- Brings natural gas at 20 mbar from the back of a cooker to five taps behind its control panel; 9.9 kW with all burning.
- Datum: x from the cooker's centreline, y back from its front face, z from the floor.
- Taps: at x = -197, -132, 0, 132 and 197, y = 46, z = 704. Their saddles are 16 mm long, clamp round a 16 mm outside diameter, and each puts a 6 mm spigot in from above.
- Two brackets at x = ±165 carry it from below, in hollows of 8 mm radius in their top edges.
- The dead end, at x = -230, takes a disc 13.9 mm across.
- Gas enters at x = 256, z = 704, through a fitting whose 16.15 mm socket ends at y = 554.4.
- Free room: z from 651 to 724, and x up to 280 along the side.
- No leaks for the cooker's life. One per cooker, 60,000 a year.

Every joint in a gas line can leak, so one piece runs from the rear fitting to the last tap. It is S235 tube, 16 mm with a 1 mm wall, which the saddles fit directly.

The bore is ample. At 9.9 kW about 0.27 litre a second flows through 154 mm², or 1.7 m/s, and the loss is a few pascals out of 2000.

The tube is bent once, at a 32 mm radius, to turn from the row of taps to the back. The bend starts at x = 224 and the last saddle ends at 205, so every saddle sits on straight tube.

Five 6.2 mm holes are pierced through the top wall only, with 0.2 mm of play for the spigots. The tube is zinc plated after the disc, brackets and rear fitting have been joined to it, so that heat does not spoil the coat.

The model, in CadQuery:

```python
"""Manifold."""

import cadquery as cq

HOB_T = 0.8
REAR_T = 0.8
DEPTH = 560
SIDE_Y1 = DEPTH - HOB_T - REAR_T
KNOB_XS = (-197, -132, 132, 197, 0)  # the four burners' taps, then the oven's
MANIFOLD_D, MANIFOLD_Y, MANIFOLD_Z, MANIFOLD_X, MANIFOLD_R, TAP_HOLE = 16, 46, 704, 256, 32, 6.2
MANIFOLD_END = -230
INLET_HEX = 12
INLET_SOCKET = 8
TUBE_WALL = 1

MANIFOLD_PATH = (
    cq.Workplane("XY", origin=(0, 0, MANIFOLD_Z))
    .moveTo(MANIFOLD_END, MANIFOLD_Y)
    .lineTo(MANIFOLD_X - MANIFOLD_R, MANIFOLD_Y)
    .tangentArcPoint((MANIFOLD_X, MANIFOLD_Y + MANIFOLD_R), relative=False)
    .lineTo(MANIFOLD_X, SIDE_Y1 - INLET_HEX + INLET_SOCKET)
    .wire()
)

taps = (
    cq.Workplane("XY", origin=(0, MANIFOLD_Y, MANIFOLD_Z))
    .pushPoints([(x, 0) for x in KNOB_XS])
    .circle(TAP_HOLE / 2)
    .extrude(MANIFOLD_D)
)

manifold = (
    cq.Workplane("YZ", origin=(MANIFOLD_END, MANIFOLD_Y, MANIFOLD_Z))
    .circle(MANIFOLD_D / 2)
    .circle(MANIFOLD_D / 2 - TUBE_WALL)
    .sweep(MANIFOLD_PATH)
    .cut(taps)
)

result = manifold
```
